- The fixed core of a powered elbow: it holds the gears and hangs from a turntable post.
- Datum: z along the elbow axis from the middle, y up to the post.
- Output bearing: 52 mm outside, 7 mm wide, outer face at z = -22.
- Gear ring: 50 mm across, seated at z = -6.5, held by six M3 screws on a 44 mm circle (first on x) that reach 3.8 mm past the seat. Other 50 mm parts stack behind it to z = 19.7. A 35.3 mm cup turns through the middle.
- Post: flat face at y = 33, 12 mm pilot, four M4 screws at x = ±11.3, z = ±11.5, entering 7.5 mm.
- Room inside the covers: 30.4 mm radius, z within ±25, corners rounded by 5.4 mm; above y = 26, no more than 24.7 mm from the post's axis.
- Covers: two caps, which form a drum with a neck. Four M2 screws hold them from below, at z = ±11 and 15° to each side of straight down, and enter 3.2 mm.
- Electrode lead: 2 mm thick, comes down the post's middle and leaves over the end at z = 22.
- Torque: 50 N m about z.
- Yearly need: 60.

All the seats must share one axis, so I mill the housing from a single block of 7075-T6. Its body is 58 mm round and 44 mm long, which leaves 4 mm of wall round the gear stack and 3 mm round the bearing. A 30 mm wide block rises from it to the post.

Between bearing and gear ring stands a web with a 38 mm throat for the cup. It is 7.5 mm thick, so the M3 screws have metal to spare.

The post's screws take the 50 N m as bending. Tipping over the block's edge, 15 mm from the middle, the two far screws see about 930 N each, easy for M4. The two at z = -11.5 lie right over M3 holes, so their threads are blind and stop short of them. The other two run through into the 50 mm bore. The block's corners are turned back to 24.2 mm radius to clear the covers. Just below that cut, at y = 25.5, sharp corners at both ends would reach about 0.1 mm into the covers' rounded edge. So the outer edge of both end faces has a 1 mm chamfer up to the cut, which leaves 0.2 mm of room there.

The electrode lead's groove leaves only 1.1 mm of metal over the 50 mm bore, and opens into it from z = 18.

CAD program (FreeCAD, mm):

```python
"""Elbow housing. z is the elbow axis, y points up to the turntable."""

import math
import FreeCAD as App
import Part
from FreeCAD import Vector


def polar(radius, angle, z=0):
    return Vector(radius * math.cos(math.radians(angle)), radius * math.sin(math.radians(angle)), z)


def circle_of(radius, count, z=0):
    return [polar(radius, 360 * k / count, z) for k in range(count)]


SEAT = 0.006  # bearings sit on k5 shafts and in N7 bores
PITCH = {2: 0.4, 2.5: 0.45, 3: 0.5, 4: 0.7, 5: 0.8, 8: 0.75}
HOUSING_TOP = 33
POST_PILOT_D, POST_PILOT = 12, 1.5
POST_SCREWS = [(x, y) for x in (-11.5, 11.5) for y in (-11.3, 11.3)]  # on the post's face; its x and y are the housing's z and x
HOUSING_D, HOUSING_HALF, HOUSING_BLOCK, HOUSING_THROAT = 58, 22, 15, 38
HOUSING_CORNER, HOUSING_CORNER_FOOT, LEAD_WAY = 24.2, 25.5, 6
HOUSING_WAYS = [(0, 26.1), (21, 24)]  # start and floor of the electrode lead's groove
OUTPUT_BEARING = (40, 52, 7)
SPLINE_D = 50
FLEX_FACE = -25
SPLINE_SEAT = FLEX_FACE + 18.5
UP, DOWN = Vector(0, 1, 0), Vector(0, -1, 0)


def tapped(d, depth):
    """A blind threaded hole down from z = 0, with the drill's run-on."""
    core, end = d - PITCH[d], -depth - 2 * PITCH[d]
    profile = [(0, 0), (d, 0), (d, -depth), (core, -depth), (core, end), (0, end - 0.18 * core), (0, 0)]
    section = Part.Face(Part.makePolygon([Vector(p[0] / 2, 0, p[1]) for p in profile]))
    return section.revolve(Vector(0, 0, 0), Vector(0, 0, 1), 360)


def placed(shape, position, direction):
    """The shape with its origin at position and its z along direction."""
    placement = App.Placement(position, App.Rotation(Vector(0, 0, 1), direction))
    return shape.transformed(placement.toMatrix())


OUTPUT_SEAT = -HOUSING_HALF + OUTPUT_BEARING[2]
SPLINE_SCREWS = circle_of(22, 6, OUTPUT_SEAT)
HOUSING_BORES = [
    (OUTPUT_BEARING[1] - 3 * SEAT, -HOUSING_HALF, OUTPUT_SEAT),
    (OUTPUT_BEARING[1] - 3.5, OUTPUT_SEAT, OUTPUT_SEAT + 1),
    (HOUSING_THROAT, OUTPUT_SEAT + 1, SPLINE_SEAT),
    (SPLINE_D, SPLINE_SEAT, HOUSING_HALF),
]
HOUSING_CAP_SCREWS = [(angle, z) for angle in (-90 - 15, -90 + 15) for z in (-11, 11)]  # under the drum


def housing_plan():
    radius, fillet = HOUSING_D / 2, 8
    x = HOUSING_BLOCK + fillet
    centre = Vector(x, math.sqrt((radius + fillet) ** 2 - x ** 2), 0)
    touch = centre * (radius / (radius + fillet))
    foot = Vector(HOUSING_BLOCK, centre.y, 0)
    middle = centre + ((touch - centre) + (foot - centre)).normalize() * fillet
    right = [Vector(HOUSING_BLOCK, HOUSING_TOP, 0), foot, middle, touch]
    left = [Vector(-p.x, p.y, 0) for p in right]
    curves = [
        Part.LineSegment(right[0], right[1]),
        Part.Arc(right[1], right[2], right[3]),
        Part.Arc(right[3], Vector(0, -radius, 0), left[3]),
        Part.Arc(left[3], left[2], left[1]),
        Part.LineSegment(left[1], left[0]),
        Part.LineSegment(left[0], right[0]),
    ]
    return Part.Face(Part.Wire([c.toShape() for c in curves]))


def lead_way(start, floor):
    """The lead's groove, round at its start and open at the housing's end."""
    half = LEAD_WAY / 2
    a, b = Vector(-half, floor, HOUSING_D), Vector(-half, floor, start)
    c, d = Vector(half, floor, start), Vector(half, floor, HOUSING_D)
    curves = [
        Part.LineSegment(a, b),
        Part.Arc(b, Vector(0, floor, start - half), c),
        Part.LineSegment(c, d),
        Part.LineSegment(d, a),
    ]
    face = Part.Face(Part.Wire([e.toShape() for e in curves]))
    return face.extrude(Vector(0, HOUSING_TOP - floor, 0))


def end_edges(shape):
    return [e for e in shape.Edges if abs(abs(e.CenterOfMass.z) - HOUSING_HALF) < 0.01]


housing = housing_plan().translated(Vector(0, 0, -HOUSING_HALF)).extrude(Vector(0, 0, 2 * HOUSING_HALF))
# all round but for the post's face
housing = housing.makeChamfer(1, [e for e in end_edges(housing) if e.CenterOfMass.y < HOUSING_TOP - 1])  # clears the covers' rounded edge

for d, start, end in HOUSING_BORES:
    housing = housing.cut(Part.makeCylinder(d / 2, end - start, Vector(0, 0, start)))
housing = housing.makeChamfer(0.5, [e for e in end_edges(housing) if e.isClosed()])

cuts = [Part.makeCylinder(1.5, SPLINE_SEAT - OUTPUT_SEAT, p) for p in SPLINE_SCREWS]

foot, height = Vector(0, HOUSING_CORNER_FOOT, 0), HOUSING_TOP - HOUSING_CORNER_FOOT
cuts.append(Part.makeCylinder(50, height, foot, UP).cut(Part.makeCylinder(HOUSING_CORNER, height, foot, UP)))  # clears the caps' neck
cuts.append(Part.makeCylinder(POST_PILOT_D / 2, POST_PILOT + 0.3, Vector(0, HOUSING_TOP, 0), DOWN))
cuts += [lead_way(start, floor) for start, floor in HOUSING_WAYS]
cuts += [placed(tapped(4, 8.6), Vector(y, HOUSING_TOP, x), UP) for x, y in POST_SCREWS[:2]]
cuts += [Part.makeCylinder(2, 15, Vector(y, HOUSING_TOP, x), DOWN) for x, y in POST_SCREWS[2:]]
cuts += [placed(tapped(2, 5), polar(HOUSING_D / 2 + 0.2, angle, z), polar(1, angle)) for angle, z in HOUSING_CAP_SCREWS]

for tool in cuts:
    housing = housing.cut(tool)

result = housing.removeSplitter()
Part.show(result)
```
